This shaft takes torque from a hollow reducer to the drive wheel of a rubber track. Distances run outward from the end face of the reducer's output, which has a 20 mm bore, 42 mm deep, with a 6 mm keyway.

- Two 6205 bearings, 25 mm bore: 4 to 19 and 44 to 59 mm. Their inner rings are 33.6 mm outside.
- Seal sleeve, 25 mm bore: 59 to 78 mm.
- Wheel hub, 25 mm bore with an 8 mm keyway: 78 to 119 mm.
- A 50 mm cap that presses on the hub's end, with four M4 clearance holes on a 15 mm circle.

Peak torque is 120 N m. A jammed track also pulls sideways with 2,300 N at 88 mm. Speed is 25 rpm. We need 240 a year.

Two sections decide the size. In the reducer, the keyway leaves 16.5 mm of the 20 mm stub; 120 N m gives 16T / πd³ = 136 MPa of shear there. At the outer bearing, 2,300 N x 36.5 mm bends the 25 mm seat to 55 MPa, and with the torsion the equivalent stress is 87 MPa. C45 carries both.

The shaft is turned between chuck and centre; the keyways are milled, the seats ground and the whole blackened. A 31 mm collar fills the 25 mm between the bearings and touches only their inner rings.

The outer end stops 0.5 mm short of the hub's face. The cap therefore presses hub, sleeve and bearing ring against the collar instead of bottoming on the shaft. Four M4 holes, tapped 10 mm deep, take its screws.

The model, in CadQuery:

```python
"""Drive shaft. z runs outward from its inner end, which lies 37 mm inside the end face of the reducer's output.

The places in the constants are counted from the vehicle's centre plane, where that end face is at 152."""

import math
import cadquery as cq

PITCH = {3: 0.5, 4: 0.7, 5: 0.8, 6: 1, 8: 1.25, 12: 1.75}
CORE = {3: 2.5, 4: 3.3, 5: 4.2, 6: 5, 8: 6.8, 12: 10.2}
BEARINGS = {"6205": (25, 33.6, 52, 15), "6004": (20, 27, 42, 12), "7001": (12, 17.1, 28, 8), "698": (8, 11.5, 19, 6)}  # bore, inner ring, outside, width
LEAD_IN = 0.5
DRIVE_BEARINGS = (156, 196)
SHAFT_IN, SHAFT_STUB, SHAFT_COLLAR, SHAFT_SEAT, SHAFT_OUT = 115, 20, 31, 25, 270.5
REDUCER_KEY, HUB_KEY = (6, 6, 28, 3.5, 134), (8, 7, 32, 4, 249)  # DIN 6885: width, height, length, depth in the shaft, place
HUB_CAP_PCD = 15


def tapped(points, d, depth):
    """Blind tapped holes at the points, with their cores drilled three pitches deeper."""
    return points.cboreHole(CORE[d], d, depth, depth + math.ceil(3 * PITCH[d]))


def shaft_section():
    stub, seat, length = SHAFT_STUB / 2 - 0.01, SHAFT_SEAT / 2, SHAFT_OUT - SHAFT_IN
    first, collar, second = DRIVE_BEARINGS[0] - 1 - SHAFT_IN, DRIVE_BEARINGS[0] + BEARINGS["6205"][3] - SHAFT_IN, DRIVE_BEARINGS[1] - SHAFT_IN
    return [(0, 0), (stub - 1, 0), (stub, 1), (stub, first), (seat - LEAD_IN, first), (seat, first + LEAD_IN), (seat, collar), (SHAFT_COLLAR / 2, collar),
            (SHAFT_COLLAR / 2, second), (seat, second), (seat, length - 1), (seat - 1, length), (0, length)]


shaft = cq.Workplane("XZ").polyline(shaft_section()).close().revolve(360, (0, 0, 0), (0, 1, 0))
for (width, _, length, depth, at), d in ((REDUCER_KEY, SHAFT_STUB), (HUB_KEY, SHAFT_SEAT)):
    keyway = (
        cq.Workplane("YZ")
        .workplane(offset=d / 2 - depth)
        .center(0, at - SHAFT_IN)
        .slot2D(length, width, 90)
        .extrude(depth)
    )
    shaft = shaft.cut(keyway)
shaft = tapped(shaft.faces(">Z").workplane(origin=(0, 0, 0)).polarArray(HUB_CAP_PCD / 2, 45, 360, 4), 4, 10)

result = shaft
```
